- End cover that brings air into a twin-piston actuator. x from the centre plane, y up from the base.
- The customer screws two R1/8 fittings into the outer face at (±25, 32), or M5 fittings into the sides at y = 33.5, feeding the same ports. Unused side ports take M5 plugs with 7.8 mm washers.
- Two R1/8 plugs also sit in the outer face, at (±14.5, 18.5).
- Body end: 70 × 40, four M5 threads at (±10.5, 34) and (±27, 5), screws 16 long; switch grooves open at the sides, y = 11.5 and 25.5.
- Body bores: 21 mm at (±17, 18.5). A rubber cord in the body runs round each, 11.4 to 13.4 mm from its centre, with a lobe round the port; it needs a flat face.
- 1.0 MPa, proof 1.5; 48 cm³/s at most.
- Up to 18 mm thick; 5,000 a year.

Bosses, notches and pockets in a shallow lid make a good die casting. I use A380, 12 mm thick, faced, tapped, impregnated against porosity and painted outside.

Thickness comes from the ports. Rp1/8 thread, which taper fittings seal in, runs 9.3 mm deep with 7.9 of full thread; the drilling stops at 10.7. A 2 mm orifice goes on through the floor. At full speed the air passes it at about 15 m/s.

The M5 side ports are drilled in until they meet the main ports, so either can feed the unit. Each has a flat 8.5 mm seat for its washer.

Pockets 7.6 mm deep lighten the inner face. They keep inside or outside the band where the cord presses, which is machined flat. The screw heads are sunk 5.3 mm, and both sides are notched so that switches slide in from the end.

CAD program (CadQuery, mm):

```python
"""Port cover."""

import math
import cadquery as cq

# diameter, pitch and tap drill
M5 = (5, 0.8, 4.2)
RP_1_8 = (9.73, 0.907, 8.6)
LEAD = 0.3  # lead-in chamfer at threads
BODY_W = 70
BODY_H = 40
GROOVE_SPAN = 65
GROOVE_PITCH = 14
BORE_Z = 18.5
BORE_Y = 17  # from the centre plane to each of the body's bores
PORT_Y, PORT_Z = 25, 32
CLEAR_M5 = 5.3
HEAD_BORE_M5 = 9
COVER_T, COVER_INSET, COVER_CORNER, COVER_EDGE, COVER_GROOVE_W = 12, 0.2, 1.2, 0.5, 4.5
OUTER_DRAFT = 1.5
INNER_DRAFT = 4
CAST_STOCK = 0.4
TOP_SCREW_AT, LOW_SCREW_AT, HEAD_SINK = (10.5, 34), (27, 5), 5.3
PORT_THREAD = 9.3  # less the tap's lead of 1.5 pitches, 7.9 is full thread, where ISO 7-1 asks 7.4
PORT_DRILL, ORIFICE_D = 10.7, 2
SIDE_PORT_BACK, SIDE_PORT_Z, SIDE_SEAT_Y, SIDE_SEAT_D, SIDE_THREAD = 6.5, 33.5, 34.4, 8.5, 7
PLUG_Y = 14.5
SIDE_WASHER_T = 0.8
CORE_DEPTH, CORE_W, CORE_R, CORE_ARC_R = 8, 3.2, 0.6, 9.4  # lightening pockets
CORE_ARCS = [(-120, 145), (93, 27)]  # start and sweep about each bore, clear of the port
CORE_TOP_W, CORE_FOOT_W, CORE_H, CORE_WALL, CORE_CORNER = 9, 18, 35, 1.4, 1.4
RECESS_R = 13.4
SIDES = (-1, 1)


def pair(x, y):
    return [(side * x, y) for side in SIDES]


def tan(angle):
    return math.tan(math.radians(angle))


PORTS, PLUGS = pair(PORT_Y, PORT_Z), pair(PLUG_Y, BORE_Z)
GROOVES = [at for side in SIDES for at in pair(BODY_W / 2, BORE_Z + side * GROOVE_PITCH / 2)]
TOP_SCREWS, LOW_SCREWS = pair(*TOP_SCREW_AT), pair(*LOW_SCREW_AT)
CAST_FACE = (0, 0, -CAST_STOCK)
TOP = cq.Workplane("XY", origin=(0, 0, COVER_T))


def tapped_hole(body, points, thread, depth, drilled):
    """A chamfered thread at each point of the current workplane, with its tap drill's hole below it."""
    d, _, drill = thread
    return (
        body.pushPoints(points)
        .cskHole(d, d + 2 * LEAD, 90, depth)
        .pushPoints(points)
        .hole(drill, drilled)
    )


def is_outer_edge(edge):
    """The edges round the outer face, and the upright ones at the mouths of the switch notches."""
    at = edge.Center()
    at_notch = abs(at.x) > BODY_W / 2 - 1 and abs(at.y - BORE_Z) < GROOVE_PITCH
    return at.z > COVER_T - 0.01 or (at_notch and at.z > 1)


def cover_blank():
    """The casting's outline, switch notches and screw head recesses; stock lies on the face toward the body."""
    outline = (
        cq.Sketch()
        .push([(0, BODY_H / 2)])
        .rect(BODY_W - 2 * COVER_INSET, BODY_H - 2 * COVER_INSET)
        .reset()
        .vertices()
        .fillet(COVER_CORNER)
        .reset()
        .push(GROOVES)
        .slot(BODY_W - GROOVE_SPAN, COVER_GROOVE_W, mode="s")
    )
    head_w = HEAD_BORE_M5 + 2 * HEAD_SINK * tan(OUTER_DRAFT)
    x, y = LOW_SCREW_AT
    return (
        cq.Workplane("XY", origin=CAST_FACE)
        .placeSketch(outline)
        .extrude(COVER_T + CAST_STOCK, taper=OUTER_DRAFT)
        .edges()
        .filter(is_outer_edge)
        .fillet(COVER_EDGE)
        .copyWorkplane(TOP)
        .pushPoints(pair(x, 0))
        .slot2D(2 * y + head_w, head_w, 90)
        .cutBlind(-HEAD_SINK, taper=OUTER_DRAFT)
    )


def middle_core():
    """The pocket between the two bores."""
    wall_r = RECESS_R + CORE_WALL
    foot, top = CORE_FOOT_W / 2, CORE_TOP_W / 2
    low, high = (BODY_H - CORE_H) / 2, (BODY_H + CORE_H) / 2
    foot_end = BORE_Z - math.sqrt(wall_r**2 - (BORE_Y - foot) ** 2)
    top_end = BORE_Z + math.sqrt(wall_r**2 - (BORE_Y - top) ** 2)
    waist = BORE_Y - wall_r
    outline = (
        cq.Workplane("XY", origin=CAST_FACE)
        .moveTo(-foot, low)
        .lineTo(foot, low)
        .lineTo(foot, foot_end)
        .threePointArc((waist, BORE_Z), (top, top_end))
        .lineTo(top, high)
        .lineTo(-top, high)
        .lineTo(-top, top_end)
        .threePointArc((-waist, BORE_Z), (-foot, foot_end))
        .close()
        .val()
    )
    return (
        cq.Workplane("XY", origin=CAST_FACE)
        .newObject([outline.fillet2D(CORE_CORNER, outline.Vertices())])
        .toPending()
        .extrude(CORE_DEPTH, taper=INNER_DRAFT)
        .faces(">Z")
        .edges()
        .fillet(CORE_R)
    )


def arc_core(start, span):
    """A curved pocket about each bore: its drafted section turned about the bore, with a half cone at each end."""
    mouth = CORE_W / 2
    floor = mouth - CORE_DEPTH * tan(INNER_DRAFT)
    section = [(-mouth, 0), (mouth, 0), (floor, CORE_DEPTH), (-floor, CORE_DEPTH)]
    half_section = [(0, 0), (mouth, 0), (floor, CORE_DEPTH), (0, CORE_DEPTH)]

    def radial_plane(angle):
        x, y = math.cos(math.radians(angle)), math.sin(math.radians(angle))
        return cq.Workplane(
            cq.Plane(
                origin=(BORE_Y + CORE_ARC_R * x, BORE_Z + CORE_ARC_R * y, -CAST_STOCK),
                xDir=(x, y, 0),
                normal=(y, -x, 0),
            )
        )

    first_end = radial_plane(start).polyline(half_section).close().revolve(180, (0, 0), (0, -1))
    last_end = radial_plane(start + span).polyline(half_section).close().revolve(180, (0, 0), (0, 1))
    return (
        radial_plane(start)
        .polyline(section)
        .close()
        .revolve(span, (-CORE_ARC_R, 0), (-CORE_ARC_R, 1))
        .union(first_end)
        .union(last_end)
        .faces(">Z")
        .edges()
        .fillet(CORE_R)
        .mirror("YZ", union=True)
    )


stock = cq.Workplane("XY", origin=CAST_FACE).box(BODY_W, BODY_H, CAST_STOCK, centered=(True, False, False))

cover = cover_blank().cut(middle_core())
for start, span in CORE_ARCS:
    cover = cover.cut(arc_core(start, span))

cover = (
    cover.cut(stock)
    .copyWorkplane(TOP)
    .pushPoints(TOP_SCREWS)
    .cboreHole(CLEAR_M5, HEAD_BORE_M5, HEAD_SINK)
    .pushPoints(LOW_SCREWS)
    .hole(CLEAR_M5)
)
cover = tapped_hole(cover, PORTS, RP_1_8, PORT_THREAD, PORT_DRILL)
cover = cover.pushPoints(PORTS).hole(ORIFICE_D)
cover = tapped_hole(cover, PLUGS, RP_1_8, PORT_THREAD, COVER_T)

for side in SIDES:
    seat = cq.Workplane(
        cq.Plane(
            origin=(side * SIDE_SEAT_Y, SIDE_PORT_Z, COVER_T - SIDE_PORT_BACK),
            xDir=(0, 1, 0),
            normal=(side, 0, 0),
        )
    )
    cover = cover.cut(seat.circle(SIDE_SEAT_D / 2).extrude(SIDE_WASHER_T))
    cover = tapped_hole(cover.copyWorkplane(seat), [(0, 0)], M5, SIDE_THREAD, SIDE_SEAT_Y - PORT_Y)

result = cover
```
